Design the gripping face of the fixed jaw in a hand-squeezed gripper for an arm prosthesis. It must keep smooth, wet tool handles of 25 to 35 mm from sliding or spinning under 150 N.

Coordinates are in mm from the jaw's pivot axis, with y toward the tips:
- The nylon jaw has a recess right through its 20 mm thickness. Its floor runs through (-23.5, 95), (-26.5, 86.5), (-27.5, 73), (-27, 64), (-24.2, 54.2) and (-20.5, 49).
- The recess's end walls lean toward each other and meet the jaw's surface at (-21, 93) and (-18.5, 51.5).
- Covers close both sides of the jaw after this part is in.
- With the jaws shut, the face of the moving jaw runs through (0, 46), (5.5, 71), (7, 82) and (5, 99). Below y = 71 it has ribs 0.6 mm high.
- Handles lie parallel to the pivot axis, and the hollow of the jaw should centre them.
- Yearly need: 100.

Wet handles slip on bare nylon, so the face is moulded in rubber of 90 Shore A: soft enough to bite, and hard enough not to roll out of its recess under 150 N.

The pad is about 11 mm thick over most of its height, and 8 mm of that stand out of the jaw. Its face follows the hollow of the jaw, deepest near y = 73, so a round handle settles there. Seven half-round ribs of 1.3 mm radius, about 6 mm apart, run parallel to the handle. They resist its spinning and let water escape between them.

The smaller handles need that thickness. With the jaws shut, the ribs of a 3 mm pad, flush with the jaw, would stand 29 mm from the moving jaw at y = 73, and handles of up to 29 mm would lie loose in the hollow, so one of 25 mm would not be held. Standing 8 mm further out, the ribs leave 21 mm. A 25 mm handle then keeps the jaws about 4 mm open, which leaves them travel to squeeze it.

The recess is narrower at its mouth than at its floor, and the pad fills it, so pressure and pull cannot lift the ends. The 20 mm width matches the jaw, and the covers then shut it in; glue only stops it from creeping.

The section is the same from side to side, so a simple mould opens straight along the ribs.

The model, in CadQuery:

```python
"""Jaw pad."""

import cadquery as cq

GRIP_HALF = 10  # half the thickness of the nylon jaw
FIXED_BACK = [(-32.5, -7), (-44, 15), (-47, 22.5), (-44.5, 57.5), (-41, 79), (-36.5, 100.5), (-27.5, 106.5)]
FIXED_FACE = [(-12.5, 100), (-20, 96), (-23.5, 86), (-24.5, 73), (-24, 64.5), (-21.5, 55.5), (-16, 48), (-10.5, 45), (-10.5, 26.5)]
GRIP_TEETH = [(-22.7, 88.3), (-23.7, 82.3), (-24.2, 76.3), (-24.3, 70.3), (-23.9, 64.3), (-22.4, 58.6), (-19.8, 53.2), (-16.4, 48.6)]
GRIP_TOOTH_R = 1.3
PAD_SEAT = [  # a dovetail under the covers; from its mouth the pad's ends run straight out, past the ribs
    (-23.5, 95), (-26.5, 86.5), (-27.5, 73), (-27, 64), (-24.2, 54.2), (-20.5, 49), (-18.5, 51.5), (-8, 51.5), (-8, 93), (-21, 93)]
PAD_RISE = 8  # the ribbed face stands so far out of the jaw's hollow; flush with it, a 25 mm handle would lie loose


def make_jaw_pad():
    """The toothed face of the fixed jaw, in 90 Shore A rubber."""
    base = cq.Workplane("XY", origin=(0, 0, -GRIP_HALF))
    teeth = base.pushPoints(GRIP_TEETH).circle(GRIP_TOOTH_R).extrude(2 * GRIP_HALF)
    jaw = base.polyline([*FIXED_BACK, *FIXED_FACE]).close().extrude(2 * GRIP_HALF).union(teeth)
    pad = base.polyline(PAD_SEAT).close().extrude(2 * GRIP_HALF)
    return pad.intersect(jaw.translate((PAD_RISE, 0, 0)))


result = make_jaw_pad()
```
